We need the bone of a soft cat tail: it takes the swing from a drive in the rump and carries about 80 g of tail. Heights are from the floor, the rest from the swing axis, in mm.

The drive ends in a ring with two opposite dogs, 5 wide, reaching radius 10.5, at heights 35.9 to 37.9. Its spring and screw, within 16 across, rise to 46.8. It slips at 0.25 N m. A fixed bell closes over the part, with a 26.4 bore at height 29.6 that narrows 0.6 degrees a side. A shoulder screw, 2 mm thread and 4 long, comes down through the bell and seats on the part at 52.5. The bell's window is 14.4 high from 29.6 up, and its sides stop a blade 4 thick at 35 degrees either side of straight behind.

The tail swings 30 degrees either side of straight behind, and the dogs lie in line with its root. With the tail fully right, its middle runs through these points (behind, right): 33/19, 43/44, 38/80, 21/110, -11/126, -51/126, -97/129. It should hold its height but give sideways when grabbed. Its fur ends 3 above the floor. Rooms may be damp. 30,000 a year.

Stiff in height and soft sideways means a blade on edge. At the root it is 4 mm thick and 13.4 high, so in plain bending it is (13.4 / 4)² = 11 times stiffer upward than sideways. Beyond the shell it swells to about 6 mm, still 5 times stiffer upward, and from there it tapers to 3.2 x 6 at the tip, where the load is small. The drive's full 0.25 N m puts only 250 / (13.4 x 4² / 6) = 7 MPa into the root.

I choose acetal, because it springs back and damp hardly softens it. How far the tip sags needs a test. Glue hardly holds on acetal, so the tail's filling is tied to the blade with thread. I ask the filling's designer to widen its slot for the blade from 4 to 6 mm.

A plain nylon blade, 4 mm thick at the root and 3.2 at the tip, wouldn't hold its height. The blade is curled, so the tail's weight also twists it, and a thin blade is soft in twist. Over the first 125 mm the torque is about 35 N mm in the mean, on a torsion constant of about 175 mm⁴. Damp nylon, with a shear modulus of about 400 MPa, turns by 35 x 125 / (400 x 175) = 0.06 rad. At a lever of about 145 mm the tip would drop 9 mm, or 4 mm when dry, and the fur would drag on the floor. So the blade swells from 30 mm off the axis, clear of the bell and the rump's shell. The thin 17 mm at its root carry about 60 N mm on 185 mm⁴, and the next 108 mm carry 31 N mm on about 400 mm⁴. Acetal, with a shear modulus of about 1000 MPa, turns there by 60 x 17 / (1000 x 185) + 31 x 108 / (1000 x 400) = 0.014 rad. The tip then drops about 2 mm at first, and still gives about 9 mm for each newton that pushes it sideways.

That alone doesn't keep the fur off the floor. The tail's weight never comes off, and within months acetal creeps to about twice its first bend, so the 2 mm become 4. The hub and its screw each have 0.2 mm of play all round, 25 mm apart, which lets the tip down by another 0.4 / 25 x 145 = 2 mm. That makes 6 mm, over a gap of 3. So the blade is also moulded with a rise, from nothing at 30 mm off the axis to 5 mm at the tip, which leaves the fur about 2 mm clear. The test must also show how much it creeps.

The blade is moulded already in the tail's curl, in one piece with a 26 mm hub that runs in the bell. Two pairs of ribs inside the hub form slots for the dogs, and a boss on top takes the shoulder screw. A disc 8 mm across ends the blade, so that it doesn't cut into the tail's filling. The mould's parting is flat under the hub and climbs with the blade's lower edge. The gate is where the blade is thickest, so that the thin root doesn't freeze first and leave voids beyond it.

The part in CadQuery (millimetres):

```python
"""Tail core. A hub over the detent, with slots for its dogs, and a blade on edge that bends sideways.

The part's z axis is the swing axis, with z = 0 on the floor. Its x axis runs out along the blade's root, which points 30 degrees to the right of straight behind when the tail is fully right.
TAIL_X and CORE_PATH are in the cat's coordinates: x forward, y to its left, with the swing axis at x = -243.
"""

import math
import cadquery as cq

SWING = 30
TAIL_X = -243  # tail axis
TAIL = cq.Plane(
    origin=(TAIL_X, 0, 0),
    xDir=(math.cos(math.radians(180 + SWING)), math.sin(math.radians(180 + SWING)), 0),
    normal=(0, 0, 1),
)
WALL = 2
DRAFT = 0.6
SMALL = (2, 1.6, 4.2)
HORN_GAP = 0.5
HORN_T = 2.4
DOG_W = 5
DOG_R = 10.5
PLAY, RUN = 0.2, 0.4  # round what stands still, and what moves
TAIL_SERVO_Z, TAIL_HUB_D, CORE_Z, TAIL_HUB_TOP, TAIL_PIVOT_Z = 33, 26, 29.6, 49.5, 52.5
CORE_T, CORE_H, CORE_BALL = (4, 3.2), (13.4, 6), 8  # at root and tip
CORE_CLEAR, CORE_SWELL, CORE_RAMP, CORE_RISE = 30, 2, 20, 5  # so far off the axis, clear of bell and shell, the blade starts to swell, over a ramp, and to rise toward the tip
CORE_PATH = [(-276, -19), (-286, -44), (-281, -80), (-264, -110), (-232, -126), (-192, -126), (-146, -129)]  # an acetal blade on edge, in the tail's curl


def steps(a, b, count):
    return [a + (b - a) * k / count for k in range(count + 1)]


def ease(t):
    t = min(max(t, 0), 1)
    return t * t * (3 - 2 * t)


def slope(angle):
    return math.tan(math.radians(angle))


def turned(*profile, at=(0, 0, 0)):
    """A round feature, from its (diameter, z) points."""
    points = [(0, profile[0][1]), *[(d / 2, z) for d, z in profile], (0, profile[-1][1])]
    return cq.Workplane("XZ").polyline(points).close().revolve(360, (0, 0, 0), (0, 1, 0)).translate(at)


def tail_hub(z):
    """Diameter of the tail core's drafted hub."""
    return TAIL_HUB_D - 2 * (z - CORE_Z) * slope(DRAFT)


def core_line():
    """The middle of the blade's lower edge, before its rise, in the tail's frame."""
    points = [cq.Vector(TAIL_HUB_D / 2 - WALL, 0, CORE_Z)]
    points += [TAIL.toLocalCoords(cq.Vector(x, y, CORE_Z)) for x, y in CORE_PATH]
    tangents = [cq.Vector(1, 0, 0), TAIL.toLocalCoords(cq.Vector(TAIL_X + 1, 0, 0))]
    return cq.Edge.makeSpline(points, tangents=tangents, scale=False)


line, ceiling = core_line(), TAIL_HUB_TOP - WALL
length = line.Length()
clear = (CORE_CLEAR - TAIL_HUB_D / 2 + WALL) / length  # share of the blade that stays thin and level

sections = []
for t in steps(0, 1, 30):
    half, high = ((root + (tip - root) * t * t) / k for (root, tip), k in ((CORE_T, 2), (CORE_H, 1)))
    half += CORE_SWELL / 2 * (1 - t * t) * ease((t - clear) * length / CORE_RAMP)
    low = CORE_RISE * (t - clear) / (1 - clear)  # below zero near the hub, where the blade is cut level
    top = high + max(low, 0)
    side = [(half, low), (half - high * slope(2 * DRAFT), top - 0.6), (half - 0.9, top)]
    along = line.tangentAt(t)
    plane = cq.Plane(origin=line.positionAt(t), xDir=cq.Vector(0, 0, 1).cross(along), normal=along)
    sections.append(cq.Workplane(plane).polyline(side + [(-x, y) for x, y in side[::-1]]).close().val())

below = cq.Workplane("XY", origin=(0, 0, CORE_Z - 5)).box(400, 400, 5, centered=(True, True, False))
core = cq.Workplane(obj=cq.Solid.makeLoft(sections)).cut(below)

end = line.positionAt(1)
tip, top = (end.x, end.y, CORE_RISE - 0.2), CORE_Z + CORE_H[1] + 1  # the disc rises with the blade, and reaches just under its edge
core = core.union(turned((CORE_BALL, CORE_Z), (CORE_BALL - PLAY, top - 1), (CORE_BALL - 2, top), at=tip))
core = core.cut(turned((3, CORE_Z), (3.4, top), at=tip))

core = core.union(
    turned(
        (TAIL_HUB_D, CORE_Z),
        (tail_hub(TAIL_HUB_TOP - 0.6), TAIL_HUB_TOP - 0.6),
        (tail_hub(TAIL_HUB_TOP) - 1.2, TAIL_HUB_TOP),
        (6, TAIL_HUB_TOP),
        (5.8, TAIL_PIVOT_Z),
    )
)
core = core.cut(
    turned(
        (TAIL_HUB_D - 2 * WALL + 1, CORE_Z),
        (TAIL_HUB_D - 2 * WALL + PLAY, CORE_Z + 0.4),
        (tail_hub(ceiling) - 2 * WALL + PLAY, ceiling),
    )
)

# pads that narrow from the ceiling down
pads = (
    cq.Workplane(cq.Plane(origin=(0, 0, ceiling), xDir=(1, 0, 0), normal=(0, 0, -1)))
    .rarray(2 * (DOG_R - 1), 2 * (DOG_W / 2 + RUN / 2 + 0.9), 2, 2)
    .rect(3.4, 2)
    .extrude(ceiling - (TAIL_SERVO_Z + HORN_GAP + HORN_T - 0.4), taper=DRAFT)
)
core = core.union(pads)

# pilot hole
core = core.cut(
    turned((SMALL[1] - 0.1, ceiling), (SMALL[1] + 0.06, TAIL_PIVOT_Z - 0.4), (SMALL[0] + 0.2, TAIL_PIVOT_Z))
)

result = core
```
